A link is needed between an eccentric on the main shaft and the arm that sets the stitch length.

At one end runs the eccentric's hardened journal, 19.96 mm in diameter and 5.8 mm long. At the other is a steel ferrule, 5.96 mm in diameter, with 4.1 mm between its flange and the screw head that holds it. The ferrule can be clamped anywhere along a curved slot. The slot's radius is 46 mm, centred on the main shaft, and moving the ferrule must not shift the middle of the stroke. The eccentric turns at 4,500 rev/min with oil from inside its journal. The link takes up to 200 N, push and pull alternating. One per machine, 300 a year.

The slot fixes the length. With 46 mm between centres, the ferrule can travel along the slot while the other end stays on the shaft's centre, so the stroke keeps its middle.

Both ends run on steel, so the link is phosphor bronze and needs no bushes. The bores are reamed to 20 and 6 mm, which gives 0.04 mm of play on each pin. A thickness of 4 mm leaves 0.1 mm of end play on the ferrule; the plate is ground to hold that.

The eyes are 28 and 11 mm across, joined by a 7 mm waist with 4 mm fillets. The weakest section is across the small eye: 2 × 2.5 × 4 = 20 mm², so 200 N gives 10 MPa. That is little for bronze, even reversing 75 times a second.

The flat outline is laser cut, and a jig holds the distance between the bores.

The model, in OpenSCAD:

```openscad
// Stitch link.

$fn = 96;

LINK = 4;
SMALL_D = 20;
FEED_LINK = 46;

length = FEED_LINK;
first = [SMALL_D + 8, SMALL_D];  // outer and hole diameter
second = [11, 6];
thick = LINK;
waist = 7;
fillet_r = 4;

module outline() {
    translate([0, -waist / 2]) square([length, waist]);
    circle(d = first[0]);
    translate([length, 0]) circle(d = second[0]);
}

module rod() {
    linear_extrude(thick)
        difference() {
            // round the inner corners where the waist meets the eyes
            offset(r = -fillet_r) offset(delta = fillet_r) outline();
            circle(d = first[1]);
            translate([length, 0]) circle(d = second[1]);
        }
}

rod();
```
